Rain, dust and immersion must be kept out of a switch between its fixed housing and a plunger that moves 1.4 mm rearward, for a million strokes at -40 to 85 °C and with little added force. Heights are from the mounting face, forward positive: on the plunger there is a 2.8 mm stem between a 3.6 mm collar ending at 3.2 mm and a 4.9 mm button hub at 3.9 mm, with a wide flange at 1.05 mm; on the housing there is a groove from 3.8 to 4.45 mm radius, with its floor at 1.55 mm and a steel cover at 2.25 mm, outside a 7 mm opening whose rim ends at 1.8 mm. Behind the seal, in the same closed space, silver-nickel contacts switch 5 A at 28 V DC. The yearly need is 200,000.

Silicone stays soft over the whole temperature range, and a press mould can form the fold. But its vapour reaches the contacts, where arcs turn it into insulating silica. An ordinary grade as moulded won't do, so the boot is of a low-volatile grade and is baked before assembly, for 4 hours at 200 °C. At most 300 ppm of cyclic siloxanes, D3 to D10, may then be left in it. Baking also shrinks the rubber slightly, so the mould is cut to give the model's sizes after it. Baking lessens the vapour but doesn't end it, so the contacts' resistance over the million strokes is still to be tested. The wall is 0.4 mm, thin enough to roll with little force.

A U-shaped fold hangs between collar and opening. As the plunger moves, the fold rolls and nothing rubs along a sealing face. It clears the opening by 0.15 mm and the flange at rest by 0.1 mm.

Each end has a bead 0.9 mm high for a 0.7 mm gap, so hard stops on both sides set a squeeze of 22%. The inner bead's hole is 2.64 mm and stretches 6% on the stem. The outer bead is 0.45 mm wide in a 0.65 mm groove, which leaves the rubber room to spread. The mould parts at the edge of the inner bead and round the outer one, to keep flash off the sealing faces.

The model, in CadQuery:

```python
"""Boot. Low-volatile silicone, baked for 4 hours at 200 °C before assembly; the sizes are those after baking."""

import math

import cadquery as cq

GUIDE = 0.05
PLAY = 0.2
CLEAR = 0.3  # along the axis, at the end of the stroke
TRAVEL = 1.4
GAP = 0.5  # each of the two breaks
REAR = -8.7
STRIP = 0.4
FLOOR = REAR + 1.0
BUSH_TOP = FLOOR + 0.85
CONTACT_T = 0.2
RING_T = 0.3
STAKE_H = 0.25
RING_Z = BUSH_TOP + PLAY + STAKE_H
RING_TOP = RING_Z + RING_T
OPEN_TOP = RING_TOP + 2 * CONTACT_T + GAP + STRIP
COVER_T = 0.45
GARTER_D, GARTER_PLAY = 1.0, 0.1
POCKET_FLOOR = OPEN_TOP + 1.35
POCKET_TOP = POCKET_FLOOR + GARTER_D + GARTER_PLAY
COVER_TOP = POCKET_TOP + COVER_T
COLLAR_R = 1.8
STEM_R = 1.4
FLANGE_T = 0.75
FLANGE = COVER_TOP + GAP + CLEAR + TRAVEL
GROOVE_IN_R = 3.8
BOOT_WALL, FOLD_R = 0.4, 0.55  # a rolling fold
BEAD, BEAD_GAP, BEAD_W = 0.9, 0.7, 0.45  # each bead is clamped along the axis, and squeezed by 22%
LEDGE = FLANGE + FLANGE_T
BOOT_SEAT = LEDGE + 0.5
RETAINER_Z = BOOT_SEAT + BEAD_GAP
WEB_Z = RETAINER_Z - GUIDE - BOOT_WALL
FOLD_AT, FOLD_Z = COLLAR_R + GUIDE + BOOT_WALL / 2 + FOLD_R, LEDGE + 0.1 + BOOT_WALL / 2 + FOLD_R
SKIRT_END = 3.9
COLLAR_TOP = SKIRT_END - BEAD_GAP

hole_r, bead_r = STEM_R - 0.08, GROOVE_IN_R + GUIDE  # stretched by 6% on the stem
inner_r, outer_r = FOLD_AT - FOLD_R - BOOT_WALL / 2, FOLD_AT + FOLD_R - BOOT_WALL / 2
leg_r, boot_top, web_top = inner_r + BOOT_WALL, COLLAR_TOP + BEAD, WEB_Z + BOOT_WALL
corner_r = 0.25
# where the outside of the fold meets the underside of the web
web_r = FOLD_AT + math.sqrt((FOLD_R + BOOT_WALL / 2) ** 2 - (FOLD_Z - WEB_Z) ** 2)

boot = (
    cq.Workplane("XZ")
    .moveTo(hole_r, COLLAR_TOP)  # inner bead
    .lineTo(inner_r, COLLAR_TOP)
    .lineTo(inner_r, FOLD_Z)  # inner leg
    # the fold hangs between plunger and ledge
    .threePointArc((FOLD_AT, FOLD_Z - FOLD_R - BOOT_WALL / 2), (web_r, WEB_Z))
    .lineTo(bead_r + BEAD_W / 2, WEB_Z)  # web over the ledge
    .lineTo(bead_r + BEAD_W / 2, web_top)
    .lineTo(outer_r + corner_r, web_top)
    .tangentArcPoint((outer_r, web_top - corner_r), relative=False)
    .lineTo(outer_r, FOLD_Z)
    .threePointArc((FOLD_AT, FOLD_Z - FOLD_R + BOOT_WALL / 2), (leg_r, FOLD_Z))
    .lineTo(leg_r, boot_top - corner_r)
    .tangentArcPoint((leg_r - corner_r, boot_top), relative=False)
    .lineTo(hole_r, boot_top)
    .close()
    .revolve(360, (0, 0, 0), (0, 1, 0))
)

# outer bead
outer_bead = (
    cq.Workplane("XZ")
    .moveTo(bead_r, BOOT_SEAT)
    .rect(BEAD_W, BEAD, centered=False)
    .revolve(360, (0, 0, 0), (0, 1, 0))
    .edges("%CIRCLE")
    .fillet(0.15)
)

result = boot.union(outer_bead)
```
